We need the upright at the front left corner of a welded aluminium cage for a one-person aircraft. Take as datum the point where two floor axes meet: a 40 mm cross tube, and a 35 mm sill that runs rearward from there. The upright ends 456 mm higher and 5 mm further outboard. A 35 mm side rail passes there fore and aft, rising 4° and splaying 3° outboard toward the rear, and a 30 mm cross tube joins it from inboard.

At 205 mm up, a 25 mm bar lands on its inboard side. That bar holds the front of the seat sling and pulls rearward with 480 N in a hard climb. A light controller plate and several braces are also welded to the upright, and they are cut to suit it. A 3 g landing on the two front feet presses 3.5 kN up through it. It lives outdoors. We build 40 a year.

This post is a strut that also bends, because the sling bar pulls on it near the middle. I use 6061-T6 tube, 30 × 2 mm, which welds to the rest of the cage and is narrower than the floor tube and rail it meets.

With free ends, the sling's 480 N bends it by 480 × 205 × 251 / 456 = 54 N m, or 47 MPa. The landing adds 3,500 / 176 mm² = 20 MPa. Even together that is 67 MPa, against about 105 MPa beside a weld. Buckling is far off, at about 57 kN.

The tube is sawn, then notched by hole saws: 40 and 35 mm at the foot, 35 and 30 mm at the head. It then sits on all four neighbours without filler pieces. Welding closes both ends, so a 3 mm vent in the rear wall, just above mid-length, lets the hot air out. Left open, it would let in rain, which could stand over 200 mm deep below it and split the tube in a frost. So I have the hole filled with polyurethane sealant once the cage is welded and painted.

The model, in FreeCAD:

```python
"""Knee post left. Its origin is the point where the two floor axes meet; its x runs up the post, its y inboard and its z forward."""

import math
import FreeCAD as App
import Part
from FreeCAD import Vector

X, Y, Z = Vector(1, 0, 0), Vector(0, 1, 0), Vector(0, 0, 1)
ROTOR_BASE = 1900
CLAMP_BACK = 41
MAIN_D, RAIL_D, BRACE_D = 40, 35, 30
TUBE_WALL, VENT_D = 2, 3  # each closed tube is vented for welding; this post's vent is sealed after painting
END_PLATE_THICK = 6
NOSE_Y = CLAMP_BACK + END_PLATE_THICK
TAIL_Y = ROTOR_BASE - NOSE_Y
RAIL_END_X, RAIL_NOSE_Z, RAIL_TAIL_Z, RAIL_BEND = 173, 460, 596, (14, 6500)  # the bend's angle and radius
TRIM = 30  # an end that meets a plate is made this much longer and cut back
SILL_X, SILL_Z, FLOOR_HALF = 220, 45, 243
KNEE_Y, BACK_Y = 590, 1400


def sin(degrees):
    return math.sin(math.radians(degrees))


def cos(degrees):
    return math.cos(math.radians(degrees))


def solve(f, low, high):
    """Where f changes its sign between low and high."""
    rising = f(high) > 0
    for _ in range(40):
        middle = (low + high) / 2
        low, high = (low, middle) if (f(middle) > 0) == rising else (middle, high)
    return middle


def frame(origin, x, z):
    """A placement with its x along x, and its z as near to z as that allows."""
    return App.Placement(origin, App.Rotation(x, Vector(0, 0, 0), z, "XZY"))


class Tube:
    """A tube of the cage. It starts along its plane's x and bends toward its y; each leg is a length and a radius, 0 if straight."""

    def __init__(self, d, plane, legs):
        self.d, self.plane, self.legs = d, plane, legs
        self.x_dir, self.y_dir, self.z_dir = (plane.Rotation.multVec(axis) for axis in (X, Y, Z))
        self.length = sum(length for length, _ in legs)

    def station(self, s):
        """Point and heading of the centre line, s from its start."""
        x = y = turn = 0
        for k, (length, radius) in enumerate(self.legs):
            run = s if k == len(self.legs) - 1 else min(s, length)
            if radius:
                x += radius * (math.sin(turn + run / radius) - math.sin(turn))
                y -= radius * (math.cos(turn + run / radius) - math.cos(turn))
                turn += run / radius
            else:
                x, y = x + run * math.cos(turn), y + run * math.sin(turn)
            s -= run
        return self.plane.multVec(Vector(x, y, 0)), self.x_dir * math.cos(turn) + self.y_dir * math.sin(turn)

    def nearest(self, point, s=None):
        """How far along the centre line it comes nearest to the point."""
        if s is None:
            s = min((self.length * k / 8 for k in range(9)), key=lambda s: (self.station(s)[0] - point).Length)
        for _ in range(4):
            here, heading = self.station(s)
            s += (point - here).dot(heading)
        return s

    def node(self, y):
        """The point of the centre line that has this y."""
        return self.station(solve(lambda s: self.station(s)[0].y - y, 0, self.length))[0]


def straight(d, start, end):
    run = end - start
    up = Y * -1 if abs(run.z) > 0.9 * run.Length else Z
    return Tube(d, frame(start, run, up), ((run.Length, 0),))


def side_rail():
    nose, tail = Vector(RAIL_END_X, NOSE_Y, RAIL_NOSE_Z), Vector(RAIL_END_X, TAIL_Y, RAIL_TAIL_Z)
    run, (angle, radius) = tail - nose, RAIL_BEND
    chord = run * (1 / run.Length)
    end = (run.Length / 2 - radius * sin(angle / 2)) / cos(angle / 2) + TRIM
    heading = chord * cos(angle / 2) + X * sin(angle / 2)
    return Tube(RAIL_D, frame(nose - heading * TRIM, heading, chord.cross(X * -1)), ((end, 0), (math.radians(angle) * radius, radius), (end, 0)))


def across(d, point):
    """A cross tube from the right side to this point on the left."""
    return straight(d, Vector(-point.x, point.y, point.z), point)


def stand_off(tube, chord, s, point, way):
    """How far a straight notch on the line through point must move along the tube so that it just meets a curved chord."""
    inward = tube.x_dir * math.copysign(1, tube.length / 2 - tube.nearest(point))
    from_line = lambda p: (p - point).cross(way).Length - chord.d / 2
    from_chord = lambda p: (p - chord.station(chord.nearest(p, s))[0]).Length - chord.d / 2
    end = tube.station(tube.nearest(point))[0]
    gaps = []
    for angle in range(0, 360, 20):
        rim = end + (tube.y_dir * cos(angle) + tube.z_dir * sin(angle)) * (tube.d / 2 - 0.2)
        deepest = min(range(-20, 30, 2), key=lambda t: from_line(rim + inward * t))
        if from_line(rim + inward * deepest) < -1:
            leaves = lambda f: solve(lambda t: f(rim + inward * t), deepest, 90)
            gaps.append(leaves(from_chord) - leaves(from_line))
    return inward * max(gaps)


def notches(tube, notched):
    """The hole saw's passes through this tube, in its own frame: where each starts, its way, its diameter and its depth."""
    passes = []
    local = tube.plane.inverse()
    for other in notched:
        t = min((0, tube.length), key=lambda t: (other.station(other.nearest(tube.station(t)[0]))[0] - tube.station(t)[0]).Length)
        for _ in range(30):
            s = other.nearest(tube.station(t)[0])
            t = tube.nearest(other.station(s)[0], t)
        point, way = other.station(s)
        skew = tube.x_dir.cross(way).Length
        reach = round((tube.d + other.d * math.sqrt(1 - min(skew, 1) ** 2)) / 2 / skew + 6)
        if len(other.legs) > 1:
            inward = tube.x_dir * math.copysign(1, tube.length / 2 - t)
            s = other.nearest(point + inward * (other.d / 2 / skew * 0.8), s)
            seat, way = other.station(s)
            point = seat + way * (point - seat).dot(way)
            point += stand_off(tube, other, s, point, way)
        if s < other.length / 2:  # the saw runs toward the other tube's nearer end, and stops there
            way, s = way * -1, other.length - s
        start = point - way * reach
        passes.append((local.multVec(start), local.Rotation.multVec(way), other.d, reach + min(reach, other.length - s)))
    return passes


front, rear = Vector(SILL_X, KNEE_Y, SILL_Z), Vector(SILL_X, BACK_Y, SILL_Z)
floor_tube = across(MAIN_D, Vector(FLOOR_HALF, KNEE_Y, SILL_Z))
sill = straight(RAIL_D, front, rear)
rail = side_rail()
knee = rail.node(KNEE_Y)
knee_tube = across(BRACE_D, knee)

tube = straight(BRACE_D, front, knee)
part = Part.makeCylinder(tube.d / 2, tube.length, Vector(0, 0, 0), X)
part = part.cut(Part.makeCylinder(tube.d / 2 - TUBE_WALL, tube.length, Vector(0, 0, 0), X))
for start, way, d, depth in notches(tube, (floor_tube, sill, rail, knee_tube)):
    part = part.cut(Part.makeCylinder(d / 2 + 0.01, depth, start, way))

# The vent is drilled into the tube's -z side
vent = Vector(tube.length / 2 + 8, 0, -tube.d / 2)
part = part.cut(Part.makeCylinder(VENT_D / 2, 4 * TUBE_WALL, vent - Z * (2 * TUBE_WALL), Z))

result = part
Part.show(result)
```
